- Job: the load-carrying layer inside a leather carrying strap on a window cleaning robot. Someone pulls its middle with 85 N.
- Datum: centre of the cover's face; y along the strap, z up from the face.
- It is held at both ends by pairs of 4.5 mm bosses (4.7 at the root) at x ±7.5, y ±58.2.
- Each pair stands in a hollow block open toward the strap at y ±54: 28.8 mm wide inside, two more bosses from y ±72.6 on, roof falling from z 5.9 to z 3.9. In the block at +y, a button's parts fill y 64.6 to 71.4; when it is pushed hard, they reach from y 61.7 to y 74.3 above z 3.3, and from y 60.5 to y 75.5 above z 3.8.
- Ribs on the cover, 8.7 mm wide about x 0, carry the core's ends: their tops are at z 3.8 at y 56.2, z 4.2 at y -56.2 and z 3.75 at y -62.
- Leather 32 mm wide goes on both faces, 2 mm above and 1.2 mm below. The strap's top may stand no higher than z 16 at rest.
- Pulled at its middle, it must leave at least 20 mm there for fingers, then lie down again.
- Damp hands, outdoor use. 60,000 a year.

A low strap with 20 mm of finger room has to grow when pulled. I fix one end and let the other slide: two 5.2 mm eyes sit over one pair of bosses, and two slots with 8.5 mm of slide run over the other. The gap then opens to about 24 mm in the middle.

The core is 0.8 mm PET sheet, cut flat and shaped hot into a shallow arch, so it springs back. The sliding end turns at a 3 mm radius and runs along the block's sloping roof.

The middle is 32 mm wide like the leather; the ends are 27.6 mm, to fit inside 28.8. At full lift the strap pulls with about 42.5 / 0.40 = 106 N. Across the eyes, (27.6 - 10.4) x 0.8 = 13.8 mm² carries it at 8 MPa. The 3.1 mm left beyond each eye shears at about 11 MPa, well within PET's strength.

CAD program (FreeCAD, mm):

```python
"""Strap core. The origin is the centre of the arch, 197.3 below the cover's face; the axes run as in the brief."""

import math
import FreeCAD as App
import Part
from FreeCAD import Vector

STRAP_W, STRAP_END, STRAP_RISE = 32, 54, 7
FACE_T = 2
CORE_T = 0.8
BLOCK_END, BLOCK_H, BLOCK_LOW = 80, 7.5, 5.5
BLOCK_SLOPE = math.degrees(math.atan((BLOCK_H - BLOCK_LOW) / (BLOCK_END - STRAP_END)))
STRAP_R = (STRAP_END**2 + STRAP_RISE**2) / (2 * STRAP_RISE)
TONGUE_W, TONGUE_ARC, EYE_D = 27.6, 17.7, 5.2  # the core's +y end is hooked over the bosses in the button's block
SLIDE, TAIL_END = 8.5, 72.4  # its -y end slides out of the other block in two slots, and the strap rises to 24 over the cover
KNEE_ARC, KNEE_R, KNEE_FLAT = 14.7, 3, 1  # where that end turns to run along the block's roof
EYE_X, EYE_Y = 7.5, 58.2
EYE_ARC = math.degrees(math.asin(EYE_Y / (STRAP_R - FACE_T - CORE_T / 2)))

X_AXIS = Vector(1, 0, 0)


def lean(height, draft):
    return abs(height) * math.tan(math.radians(draft))


def polar(r, degrees, about=Vector(0, 0, 0)):
    """A point in the YZ plane, its angle counted from +y towards +z."""
    a = math.radians(degrees)
    return about + Vector(0, r * math.cos(a), r * math.sin(a))


def arc_edge(r, a0, a1, about=Vector(0, 0, 0)):
    return Part.Arc(polar(r, a0, about), polar(r, (a0 + a1) / 2, about), polar(r, a1, about)).toShape()


def extruded(edges, wide):
    """A profile in the YZ plane, extruded to half the width on each side."""
    face = Part.Face(Part.Wire(edges))
    face.translate(Vector(-wide / 2, 0, 0))
    return face.extrude(Vector(wide, 0, 0))


def arched(wide, outer, thick, arc):
    """A band bent about the x axis, reaching arc degrees to each side of z."""
    low, high = 90 - arc, 90 + arc
    return extruded([
        arc_edge(outer - thick, low, high),
        Part.makeLine(polar(outer - thick, high), polar(outer, high)),
        arc_edge(outer, high, low),
        Part.makeLine(polar(outer, low), polar(outer - thick, low)),
    ], wide)


def core_knee():
    """The underside of the core's -y end: the arch's end, the knee's start, centre and end, and the tail's end."""
    start = polar(STRAP_R - FACE_T - CORE_T, 90 + KNEE_ARC)
    bend = polar(KNEE_FLAT, 180 + KNEE_ARC, start)
    centre = polar(KNEE_R + CORE_T, 90 + KNEE_ARC, bend)
    knee = polar(KNEE_R + CORE_T, BLOCK_SLOPE - 90, centre)
    return start, bend, centre, knee, Vector(0, -TAIL_END, knee.z - lean(TAIL_END + knee.y, BLOCK_SLOPE))


inner = STRAP_R - FACE_T - CORE_T
outer = inner + CORE_T
start, bend, centre, knee, end = core_knee()

# the same points on the core's upper side
start_up = polar(CORE_T, 90 + KNEE_ARC, start)
bend_up = polar(CORE_T, 90 + KNEE_ARC, bend)
knee_up = polar(CORE_T, 90 + BLOCK_SLOPE, knee)
end_up = polar(CORE_T, 90 + BLOCK_SLOPE, end)

tongue = extruded([
    arc_edge(inner, 90 - TONGUE_ARC, 90 + KNEE_ARC),
    Part.makeLine(start, bend),
    arc_edge(KNEE_R + CORE_T, KNEE_ARC - 90, BLOCK_SLOPE - 90, centre),
    Part.makeLine(knee, end),
    Part.makeLine(end, end_up),
    Part.makeLine(end_up, knee_up),
    arc_edge(KNEE_R, BLOCK_SLOPE - 90, KNEE_ARC - 90, centre),
    Part.makeLine(bend_up, start_up),
    arc_edge(outer, 90 + KNEE_ARC, 90 - TONGUE_ARC),
    Part.makeLine(polar(outer, 90 - TONGUE_ARC), polar(inner, 90 - TONGUE_ARC)),
], TONGUE_W)
core = tongue.fuse(arched(STRAP_W, outer, CORE_T, KNEE_ARC)).removeSplitter()

tail = App.Placement(end, App.Rotation(X_AXIS, BLOCK_SLOPE))
r = EYE_D / 2
y1 = TAIL_END - EYE_Y
y0 = y1 - SLIDE
z = -2 * CORE_T
cuts = []
for x in (-EYE_X, EYE_X):
    eye = Part.makeCylinder(r, 3 * CORE_T, Vector(x, 0, inner - CORE_T))
    eye.rotate(Vector(0, 0, 0), X_AXIS, -EYE_ARC)
    cuts.append(eye)

    slot = Part.Face(Part.Wire([
        Part.makeLine(Vector(x + r, y0, z), Vector(x + r, y1, z)),
        Part.Arc(Vector(x + r, y1, z), Vector(x, y1 + r, z), Vector(x - r, y1, z)).toShape(),
        Part.makeLine(Vector(x - r, y1, z), Vector(x - r, y0, z)),
        Part.Arc(Vector(x - r, y0, z), Vector(x, y0 - r, z), Vector(x + r, y0, z)).toShape(),
    ])).extrude(Vector(0, 0, 4 * CORE_T))
    cuts.append(slot.transformed(tail.toMatrix()))

for tool in cuts:
    core = core.cut(tool)

result = core.removeSplitter()
Part.show(result)
```
